A spraying robot's column turns on a fixed steel plate. At each end of its travel, a pin under the turning hub runs into a rubber damper. This part holds that damper.

- Damper: 21 mm across, with an M5 stud 10 mm long. Its axis lies 20 mm above the plate, along the pin's path.
- Plate: 10 mm thick, with two 6.6 mm holes on the damper's line, 8 and 22 mm behind the damper's seat. M6 screws come up from below.
- Load: 2 kN along the damper's axis, from the drive's stall and the column's swing.
- Room: the hub turns 38 mm above the plate. A belt passes on the inner side, 17 mm from the damper's axis at its seat and 13.6 mm at 30 mm behind it.
- 60 a year, in glaze mist.

The load pushes 20 mm above the plate, so the part wants a long foot behind the damper. I saw it from flat bar in S235: 30 mm long, 20 wide and 30 high. It needs no milling.

At 2 kN the tipping moment is 40 N m about the rear edge. The front screw, 22 mm from that edge, takes about 1.6 kN of it, which is light for an M6. The width of 20 mm leaves nearly 4 mm to the belt at the rear corner, and the height leaves 8 mm under the hub.

Both M6 threads are 12 mm deep from below, with core holes to 15 mm. The damper's M5 thread crosses above the front one, and 2.5 mm of steel stays between them. Blackening is enough protection for a solid block.

The part in CadQuery (millimetres):

```python
"""Swivel stop."""

import cadquery as cq

PITCH = {3: 0.5, 4: 0.7, 5: 0.8, 6: 1, 8: 1.25, 10: 1.5, 12: 1.75, 16: 2}
CORE = {3: 2.5, 4: 3.3, 5: 4.2, 6: 5, 8: 6.8, 10: 8.5}
SWIVEL_STOP = (30, 20, 30)
SWIVEL_STOP_SCREWS = [(8, 0), (22, 0)]
SWIVEL_BUFFER_Z = 20


def drill(body, plane, points, d, depth):
    """Holes from points on the plane, along its normal."""
    return body.cut(cq.Workplane(plane).pushPoints(points).circle(d / 2).extrude(depth))


def tap(body, plane, points, m, depth):
    """Blind tapped holes, drilled three pitches deeper than the thread."""
    body = drill(body, plane, points, m, depth)
    return drill(body, plane, points, CORE[m], depth + 3 * PITCH[m])


def make_swivel_stop():
    """x from the face that takes the buffer."""
    length, width, height = SWIVEL_STOP
    stop = cq.Workplane("XY").box(length, width, height, centered=(False, True, False))
    stop = tap(stop, "XY", SWIVEL_STOP_SCREWS, 6, 12)
    return tap(stop, "YZ", [(0, SWIVEL_BUFFER_Z)], 5, 12)


result = make_swivel_stop()
```
